An energy chain runs behind a moving carriage, and this bracket carries the chain's moving end. The carriage's upright plate is 12 mm thick and 156 mm wide at its top; with the datum at the middle of its rear top edge, x to the right and y to the rear, it has M4 threads in its top edge at x = -68 and -28, y = -6. The chain's end bracket, 58 mm wide across y, sits on top of the arm with its centre line at y = 172 and is held by M4 screws from below at x = -102 and -118, y = 187. Its underside lies about 5 mm above the plate's edge, and it weighs on the arm with 20 N; 12 are needed a year.

Both joints lie in parallel horizontal faces within 5 mm of height, so a flat plate does the job without a bend. It is laser-cut from 4.76 mm aluminium, and its four 4.5 mm holes are the only features besides rounded corners.

The outline follows from the holes: 9 mm beyond the outermost in x gives 108 mm, and from the carriage plate's front to the chain's rear edge it is 213 mm long.

The 20 N acts 172 mm behind the plate, a moment of 3.4 N m. The carriage plate ends at x = -78, so only 59 of the arm's 108 mm rest on it. That width has 59 × 4.76²/6 = 223 mm³, so the stress is about 15 MPa, still little for aluminium, and the end sinks roughly 1 mm, with the twist toward the overhanging side included. The two screws hold on a lever of only 6 mm, which puts 290 N on each, little for an M4. The plate is anodised.

CAD program (CadQuery, mm):

```python
"""Doser chain arm."""

import math
import cadquery as cq

CLEAR = {3: 3.4, 4: 4.5, 5: 5.5, 6: 6.6, 8: 9, 12: 13}
BRACKET_T = 4.76
WING_TOP = 70
MODULE_FLOOR = 10
BEAM_Y = 980
X_BOX = 30
BEAM_BACK = BEAM_Y + 50
X_FLOOR = BEAM_BACK - X_BOX - MODULE_FLOOR
HANDLER_X, DOSER_X = -757, -120
HEAD_T = 12
CHAIN_SCREWS = [(x, 15) for x in (7, 23)]  # from a chain's end
HANDLER_CHAIN = (BEAM_Y + 50, 75, -240, HANDLER_X + 70, -60)
DOSER_CHAIN = (BEAM_Y + 112, 100, 230, DOSER_X - 95, -410)


CARRIAGES = {"handler": (HANDLER_X, HANDLER_CHAIN, ["handler"], (-64, 55), (5, 45)), "doser": (DOSER_X, DOSER_CHAIN, ["capper", "pipette"], (-78, 78), (-68, -28))}  # place, chain, lifts, plate's sides, chain arm's screws


def moving_end_screws(carriage):
    place, (across, _, _, moving, bend), *_ = CARRIAGES[carriage]
    return [(moving - place + math.copysign(u, bend - moving), across + v - X_FLOOR + WING_TOP) for u, v in CHAIN_SCREWS]


carriage = "doser"

on_plate, on_chain = [(x, -HEAD_T / 2) for x in CARRIAGES[carriage][4]], moving_end_screws(carriage)
left, right = min(x for x, _ in on_plate + on_chain) - 9, max(x for x, _ in on_plate + on_chain) + 9
reach = on_chain[0][1] + 14
arm = (
    cq.Workplane("XY")
    .moveTo((left + right) / 2, (reach - HEAD_T) / 2)
    .rect(right - left, reach + HEAD_T)
    .extrude(BRACKET_T)
    .edges("|Z")
    .fillet(4)
    .faces(">Z")
    .workplane(origin=(0, 0, 0))
    .pushPoints(on_plate + on_chain)
    .hole(CLEAR[4])
)

result = arm
```
